In our battery cabinet an oil-catching pan parts the upper bay from the lower. Cables mustn't pierce it, so they go down through the frame's side rail beside it. Design the front rail, one part for left and right.

Measure from the frame's front. The rail joins two posts, whose facing sides are at 40 and 670 mm. Two bought rubber bushes seal the cables; each snaps into an upright 25 mm hole, 40 mm deep, on the rail's middle line. The battery cable's is at 64 mm, the signal cables' at 150 mm.

Panel gaskets press on the outer face, up to 14 mm above and below its middle. The pan's rim stands 41 mm behind that face. Under the right-hand rail hangs a 17.5 mm cable loom, tied at 400 and 560 mm. No pack or oil rests on the rail.

The cabinet stands outdoors at -20 to +40 °C, and we build 500 a year, so 1,000 rails.

The bushes decide the section: they grip a wall 40 mm deep. A 40 x 40 x 3 mm tube gives them that, fits the 41 mm beside the pan and offers the gaskets a flat outer face. It is S235, sawn to 630 mm between the posts, drilled, welded in and coated with the frame.

Both 25 mm holes go through the upper and lower wall, 24 and 110 mm from the front end. They leave 7.5 mm of the tube's width on each side. That is a deep cut, but the side walls stay whole and the rail only holds the posts together. The first hole's edge is 11.5 mm from the post, which leaves room for the bush's lip.

For the loom, the lower wall has two pairs of 5.5 mm holes, 10 mm apart, through which ties pass. All holes lie evenly about the middle line, so the same rail fits left and right. On the left the tie holes stay empty.

The model, in FreeCAD:

```python
"""Cable rail. The origin is its middle, 355 mm behind the frame's front; y points to the rear and z up."""

import FreeCAD as App
import Part
from FreeCAD import Vector

FRAME_D = 1400
TUBE = 40
TUBE_WALL = 3
MIDDLE_POST = 60
SIDE_RAIL_L = (FRAME_D - MIDDLE_POST) / 2 - TUBE
BUSH_HOLE = 25
POWER_Y = 64
SIGNAL_Y = 150
TIE_HOLE = 5.5
TIE_HOLES_APART = 10
CABLE_RAIL_TIES = (400, 560)


def span(size, middle=0):
    return middle - size / 2, middle + size / 2


def drill(shape, d, depth, spots):
    return shape.cut([Part.makeCylinder(d / 2, depth, spot) for spot in spots])


def rounded(w, h, r, length):
    """A bar along Y, centred on the origin, with its long edges rounded."""
    bar = Part.makeBox(w, length, h, Vector(-w / 2, -length / 2, -h / 2))
    long_edges = [e for e in bar.Edges if abs(e.CenterOfMass.y) < 1e-6]
    return bar.makeFillet(r, long_edges)


def box_tube(w, h, wall, length):
    outside = rounded(w, h, 1.5 * wall, length)
    return outside.cut(rounded(w - 2 * wall, h - 2 * wall, 0.5 * wall, length))


def tie_holes(spots):
    """The middles of the two holes beside every spot."""
    return [spot + Vector(side, 0, 0) for spot in spots for side in span(TIE_HOLES_APART)]


SIDE_RAIL_Y = span(SIDE_RAIL_L + MIDDLE_POST, FRAME_D / 2)

rail = box_tube(TUBE, TUBE, TUBE_WALL, SIDE_RAIL_L)
rail = drill(rail, BUSH_HOLE, TUBE, [Vector(0, y - SIDE_RAIL_Y[0], -TUBE / 2) for y in (POWER_Y, SIGNAL_Y)])
rail = drill(rail, TIE_HOLE, TUBE_WALL, tie_holes([Vector(0, y - SIDE_RAIL_Y[0], -TUBE / 2) for y in CABLE_RAIL_TIES]))

result = rail
Part.show(result)
```
